We need the adjustable one of two bars that hang under a slide's table and run on crossed rollers along a fixed centre rail. Quantity: 4,000 a year.

Datum: the rail's centre line, the table's ceiling and the table's front. Looking from the front toward the rear, this bar lies to the right of the rail. The rollers are 4 mm in diameter and 3.8 long, tilted 45° to alternate sides. Their row is centred 12.25 from the centre line and 6 below the ceiling. On the table it covers from 43 to 142. The rail's face is at 11.5, and a 1.1 mm cage runs in the gap. The table's wall stands at 28.3, and the body passes 12 below the ceiling.

The ceiling has M5 threads at 48, 85.5 and 123, 21 from the centre line. Three set screws in the wall, at the same lengths and 4.75 below the ceiling, press the bar inward to remove play. An end roller can load it with 0.8 kN. Rows are fed in from the rear.

Rolling contact at 0.8 kN on a short roller reaches about 2,500 MPa, so the bar is O1 tool steel: milled soft, hardened, ground on its seat, back and groove flanks, and blackened.

It is 14.8 mm wide, from 13 to 27.8 mm off the centre line. That leaves 1.5 mm to the rail for the cage and 0.5 mm to the wall for adjustment. The 5.5 mm screw holes let it shift before the M5 screws are tightened. A length of 110 mm covers the whole path of the row.

The screws enter from below, close to the groove. Low heads need counterbores only 3.5 mm deep, and these leave 1.8 mm of steel to the groove's root relief. Their floors have a 0.5 mm corner radius, since a sharp corner could crack in hardening. The counterbores are 10 mm wide and so keep 9 mm of flat floor, which holds the 8.5 mm screw head even when the bar shifts by the 0.25 mm that its holes allow. At 9.5 mm the flat would be only as wide as the head, which would then ride up the radius and seat askew. A cone at the rear leads the rollers in.

The part in CadQuery (millimetres):

```python
"""Adjusting guide: the fixed guide's mirror image.

x runs to the rear from the bar's front end, 33 behind the table's front. y = 0 is the face toward the rail,
13 from the centre line, and the bar lies on the -y side. z runs up from the underside, 11.5 below the ceiling.
SKIRT_Z, CEILING_Z and RACE_Z are heights above the slide's base.
"""

import math
import cadquery as cq

LEAD_IN = 0.3
CLEARANCE = {3: 3.4, 5: 5.5, 6: 6.6}
LOW_HEAD = {5: 3.5, 6: 4}  # DIN 6912: head height
SKIRT_Z, CEILING_Z = 29.5, 41
GUIDE_SCREW_X, GUIDE_SCREW_PITCH, GUIDE_SCREW_COUNT, GUIDE_SCREW_Y = 48, 37.5, 3, 21
GUIDE_SCREW = 5
RAIL_W = 23
BAR_CHAMFER = 0.4
RACE_Z = 35
RACE_GAP, RACE_LEAD, RELIEF_W, RELIEF_DEPTH = 1.5, 0.7, 1, 0.3
ROLLER_D = 4
GUIDE_X, GUIDE_L, GUIDE_W = 33, 110, 14.8
GUIDE_HEAD_D, GUIDE_HEAD_DEPTH, GUIDE_HEAD_R = 10, LOW_HEAD[GUIDE_SCREW], 0.5  # flat floor for an 8.5 head, 0.25 off centre
RACE_REACH = ROLLER_D / math.sqrt(2)  # roller centre to the apex of a V groove
GUIDE_Y = RAIL_W / 2 + RACE_GAP
GUIDE_H = CEILING_Z - SKIRT_Z
GUIDE_SCREW_XS = [GUIDE_SCREW_X + k * GUIDE_SCREW_PITCH for k in range(GUIDE_SCREW_COUNT)]


def race_mouth(centre):
    """A cone that leads the rollers into the end of a V groove."""
    r = ROLLER_D / 2 + RACE_LEAD
    return cq.Solid.makeCone(r, 0, r, pnt=cq.Vector(GUIDE_L, *centre), dir=cq.Vector(-1, 0, 0))


def raceway(centre):
    """The room of a roller row in (y, z): two facing V grooves, relieved at their roots for the grinding wheel."""
    section = cq.Workplane("YZ", origin=(0, *centre))
    grooves = section.polygon(4, 2 * RACE_REACH).extrude(GUIDE_L)
    relief = section.rect(2 * (RACE_REACH + RELIEF_DEPTH), RELIEF_W).extrude(GUIDE_L)
    return grooves.union(relief)


def make_guide():
    """Low screw heads keep the counterbores shallow, which leaves steel between them and the groove."""
    race = (RACE_GAP / 2, RACE_Z - SKIRT_Z)
    guide = (
        cq.Workplane("XY", origin=(0, -GUIDE_W, 0))
        .box(GUIDE_L, GUIDE_W, GUIDE_H, centered=False)
        .edges("|X")
        .chamfer(BAR_CHAMFER)
        .cut(raceway(race))
        .cut(cq.Workplane(obj=race_mouth(race)))
    )
    # the YX plane looks down from the underside, with y first
    guide = (
        guide.copyWorkplane(cq.Workplane("YX"))
        .pushPoints([(GUIDE_Y - GUIDE_SCREW_Y, x - GUIDE_X) for x in GUIDE_SCREW_XS])
        .cboreHole(CLEARANCE[GUIDE_SCREW], GUIDE_HEAD_D, GUIDE_HEAD_DEPTH)
    )
    guide = guide.faces("<Z").edges("%CIRCLE").chamfer(LEAD_IN)
    return (
        guide.edges("%CIRCLE")
        .filter(lambda e: math.isclose(e.Center().z, GUIDE_HEAD_DEPTH, abs_tol=1e-4)
                and math.isclose(e.radius(), GUIDE_HEAD_D / 2, abs_tol=1e-4))
        .fillet(GUIDE_HEAD_R)
    )


result = make_guide()
```
